Design the end cover for a drone's arm, which also holds the position light. The arm ends in a flat face 120 mm high and 88 mm wide, centred on the arm's axis. For about 27 mm above and below the axis the face is 90 mm wide. M4 threads 11 mm deep lie 50 mm above and below the axis and 27 mm to either side.

The light is a cylinder of 60 mm with a flange 68 mm across and 3 mm thick at its back. The flange rests on the end face and has to be trapped there. The lens begins to curve 20 mm from the face, ends at 26 mm, and must stay visible from the sides. Loads are rain, sun and propeller wash. The run is 192 a year, and weight at the arm's tip is unwelcome.

Nothing here is heavily loaded, and 192 a year doesn't justify a mould, so the cover is printed in PA12 and painted against the sun.

It is a block 16 mm deep that covers the end face, but for a ledge of 1 mm on each side where the face is 90 mm wide, and narrows to 118 × 72 mm at the front. A bore of 60.6 mm passes the light, and a recess 68.6 mm wide and 4 mm deep at the back keeps its flange from coming out. The flange is 3 mm thick. In a recess of only 3 mm nothing would press it on the arm, and a print 0.3 mm too deep would let the light rattle. So the recess has 1 mm more, for a ring of 1.5 mm foam in front of the flange, 61 mm wide inside and 68 mm outside. The cover's screws squeeze the foam to 1 mm, or to 1.3 mm in that deeper print, and either way it holds the light still. A rim round the bore adds 3 mm, which makes 19 mm in all, so the curved lens stands clear.

The four screw heads sink into 8.5 mm counterbores with 7 mm of plastic beneath. An M4 × 16 screw then has 9 mm in the arm's thread. Above and below the light, pockets 13 mm deep are cut from the back and leave a 3 mm skin. They take out about 18 cm³ of plastic, and loose powder falls out of them freely.

CAD program (build123d, mm):

```python
"""Tip cover. Its back lies on z = 0; x is upright on the aircraft."""

from build123d import *

CLEAR = {4: 4.5, 5: 5.5, 6: 6.6, 8: 9}
HOUSING_HALF = 44
HOUSING_DECK = 60
CAP_T = 16
CAP_NOSE = 36
CAP_SCREW = (27, 50)
CAP_SEAT = 7
LIGHT_D = 60
LIGHT_FLANGE_D = 68
LIGHT_FLANGE_T = 3
LIGHT_FOAM_T = 1  # a ring of 1.5 foam, squeezed to this, presses the flange on the arm
BEZEL_D = 68
BEZEL_T = 3
UP = (Align.CENTER, Align.CENTER, Align.MIN)
CAP_HOLES = [(i * CAP_SCREW[1], j * CAP_SCREW[0]) for i in (-1, 1) for j in (-1, 1)]

with BuildPart() as cover:
    with BuildSketch():
        RectangleRounded(2 * HOUSING_DECK, 2 * HOUSING_HALF, 3)
    with BuildSketch(Plane.XY.offset(CAP_T)):
        RectangleRounded(2 * HOUSING_DECK - 2, 2 * CAP_NOSE, 6)
    loft()
    with Locations((0, 0, CAP_T)):
        Cone(BEZEL_D / 2, BEZEL_D / 2 - 1, BEZEL_T, align=UP)
        with Locations(*CAP_HOLES):
            CounterBoreHole(CLEAR[4] / 2, 8.5 / 2, CAP_T - CAP_SEAT)
    Cylinder(LIGHT_D / 2 + 0.3, 2 * CAP_T, align=UP, mode=Mode.SUBTRACT)
    Cylinder(LIGHT_FLANGE_D / 2 + 0.3, LIGHT_FLANGE_T + LIGHT_FOAM_T, align=UP, mode=Mode.SUBTRACT)
    with BuildSketch():
        with Locations(*[(side * (CAP_SCREW[1] - 3), 0) for side in (-1, 1)]):
            RectangleRounded(18, 2 * CAP_SCREW[0] - 16, 3)
    extrude(amount=CAP_T - 3, mode=Mode.SUBTRACT)

result = cover.part
```
